- Insulating plug body at the rear of a 48 V, 100 A module; guides a floating socket and holds its contacts under a mating push of up to 100 N.
- Datum: x from module middle, y from case front, z from case underside; mm.
- Socket: 71 x 13, corners chamfered 3, centred x 57.25, z 9.9; seats at y 417, 17 deep.
- Pins at z 11: 5 mm at x 49, 60.4, 71.8, 83.2; 3 mm at x 37. Collars of 1.4 diameters, 1.5 thick, front faces y 417.
- Behind: busbars bear at y 408.5 on the 5 mm pins; a tag at y 405 on the other.
- Signal header 7.62 x 5.08 at x 29, z 11, held by its fit.
- Board: top z 7, rear edge y 408; M3 screws at x 15.5 and 99, y 401; 2 mm holes at y 405.5, same x.
- Cover opening: 76.5 wide, up to z 19. Tray: top z 1.
- 20,000 yearly.

Hot contacts and a close fit call for a stiff, flame-retardant plastic: PBT with 30% glass, V0, injection moulded. The tool parts behind the flange, and slides form the pegs and screw holes.

The shroud is 75.5 x 17.2 with 1.8 mm walls, and its mouth has a 1 mm chamfer to catch the floating socket. Chamfered inner corners match the socket's.

The floor is 3.5 mm thick. A recess round each bore takes the pin's collar, so the push goes into the floor. The back is cored out to avoid a thick lump. Sleeves cross that hollow to y 408.5, and to y 405 at the small pin, so busbars and tag have something to pull against.

From a flange, two ears 3 mm thick reach forward over the board. Pegs of 2.08 mm grip the 2 mm holes and hold the plug while it is soldered; the screws then take the load. The header's window is 0.08 mm undersize.

The part in FreeCAD (millimetres):

```python
"""DC housing."""

import math

import FreeCAD as App
import Part
from FreeCAD import Vector

D = 415
T = 1
CLEAR = 3.4
DC_PLUG = (57.25, 75.5, 18.5, D + 19, D + 2)
PLUG_Y, PLUG_FOOT, PLUG_WALL, PLUG_FLOOR, PLUG_FLANGE, PLUG_DRAFT = 408.5, T + 0.3, 1.8, 3.5, 2.5, 0.5
EAR_W, EAR_T, EAR_Y, PEG_D, PEG_Y, LEG_Y = 8, 3, 401, 2, 405.5, 404.5
DC_Z = 11
DC_PIN_D = 5
DC_X = [49 + k * 11.4 for k in range(4)]
CHARGE_X, CHARGE_D, SIGNAL_X, SIGNAL_PITCH = 37, 3, 29, 2.54
PIN_PLAY, COLLAR, COLLAR_T, SLEEVE = 0.15, 1.4, 1.5, 1.2  # a collar of 1.4 diameters takes the socket's push
TAG_T = 1
TAG_Y = LEG_Y + TAG_T / 2
BOARD_T = 2
STANDOFF_H = 5
DECK = STANDOFF_H + BOARD_T

ALONG_Y = Vector(0, 1, 0)


def outline(x, y, z, w, h, corner, rounded):
    """A rectangle across the module, centred on x and z, with rounded or chamfered corners."""
    a, b = w / 2 - corner, h / 2 - corner
    reach = corner / math.sqrt(2)
    points, middles = [], []
    for sx, sz in ((1, 1), (-1, 1), (-1, -1), (1, -1)):
        side = Vector(x + sx * w / 2, y, z + sz * b)
        level = Vector(x + sx * a, y, z + sz * h / 2)
        points += [side, level] if sx == sz else [level, side]
        middles.append(Vector(x + sx * (a + reach), y, z + sz * (b + reach)))

    edges = []
    for k, middle in enumerate(middles):
        start, end, following = points[2 * k], points[2 * k + 1], points[(2 * k + 2) % 8]
        if rounded:
            edges.append(Part.Arc(start, middle, end).toShape())
        else:
            edges.append(Part.LineSegment(start, end).toShape())
        edges.append(Part.LineSegment(end, following).toShape())
    return Part.Wire(edges)


def drafted(x, y, z, w, h, length, corner, rounded):
    """A block that starts at y and narrows by the draft over its length along y."""
    inset = abs(length) * math.tan(math.radians(PLUG_DRAFT))
    end_corner = corner - inset * (1 if rounded else 2 - math.sqrt(2))
    return Part.makeLoft(
        [
            outline(x, y, z, w, h, corner, rounded),
            outline(x, y + length, z, w - 2 * inset, h - 2 * inset, end_corner, rounded),
        ],
        True,
        True,
    )


def make_housing(plug, z, pins):
    """pins: x, diameter, and the y at which its sleeve ends."""
    x, w, top, mouth, floor = plug
    mid, high, back = (top + PLUG_FOOT) / 2, top - PLUG_FOOT, floor - PLUG_FLOOR
    socket_w, socket_h = w - 2 * PLUG_WALL, high - 2 * PLUG_WALL
    flange_y = PLUG_Y + PLUG_FLANGE

    shell = drafted(x, flange_y, mid, w, high, mouth - flange_y, 0.8, True)
    flange = drafted(x, flange_y, mid, w + 2 * EAR_W + 0.4, high, -PLUG_FLANGE, 0.8, True)
    socket = drafted(x, mouth, mid, socket_w, socket_h, floor - mouth, 3, False)
    housing = shell.fuse(flange).cut(socket).removeSplitter()

    rim = max(housing.Faces, key=lambda face: face.CenterOfMass.y)
    housing = housing.makeChamfer(1, min(rim.Wires, key=lambda wire: wire.Length).Edges)
    if back > PLUG_Y:  # cored from behind
        housing = housing.cut(drafted(x, PLUG_Y, mid, socket_w, socket_h, back - PLUG_Y, 3, False))

    ears = [x + s * (w + EAR_W) / 2 for s in (-1, 1)]
    ear_end = EAR_Y - EAR_W / 2
    inset = (PLUG_Y - ear_end) * math.tan(math.radians(PLUG_DRAFT))
    for ear in ears:
        left, right = ear - EAR_W / 2, ear + EAR_W / 2
        housing = housing.fuse(
            Part.makeWedge(
                left + inset, ear_end, DECK + inset, DECK, left,
                right - inset, PLUG_Y, DECK + EAR_T - inset, DECK + EAR_T, right,
            )
        )
    for ear in ears:
        housing = housing.cut(Part.makeCylinder(CLEAR / 2, EAR_T, Vector(ear, EAR_Y, DECK)))
    for ear in ears:  # pegs hold it on the board for soldering
        housing = housing.fuse(
            Part.makeCylinder(PEG_D / 2 + 0.04, BOARD_T, Vector(ear, PEG_Y, DECK + 0.1 - BOARD_T))
        )

    for px, d, end in pins:
        sleeve = Part.makeCone(
            d / 2 + SLEEVE - 0.1, d / 2 + SLEEVE, back - end, Vector(px, end, z), ALONG_Y
        )
        bore = Part.makeCylinder((d + PIN_PLAY) / 2, floor - end, Vector(px, end, z), ALONG_Y)
        collar = Part.makeCylinder(
            COLLAR * d / 2 + PIN_PLAY, COLLAR_T, Vector(px, floor - COLLAR_T, z), ALONG_Y
        )
        housing = housing.fuse(sleeve).cut(bore).cut(collar)
    return housing


housing = make_housing(DC_PLUG, DC_Z, [(x, DC_PIN_D, PLUG_Y) for x in DC_X] + [(CHARGE_X, CHARGE_D, TAG_Y)])
signal_w, signal_h = 3 * SIGNAL_PITCH - 0.08, 2 * SIGNAL_PITCH - 0.08  # grips the header
housing = housing.cut(
    Part.makeBox(
        signal_w,
        PLUG_FLOOR,
        signal_h,
        Vector(SIGNAL_X - signal_w / 2, DC_PLUG[4] - PLUG_FLOOR, DC_Z - signal_h / 2),
    )
)

result = housing.removeSplitter()
Part.show(result)
```
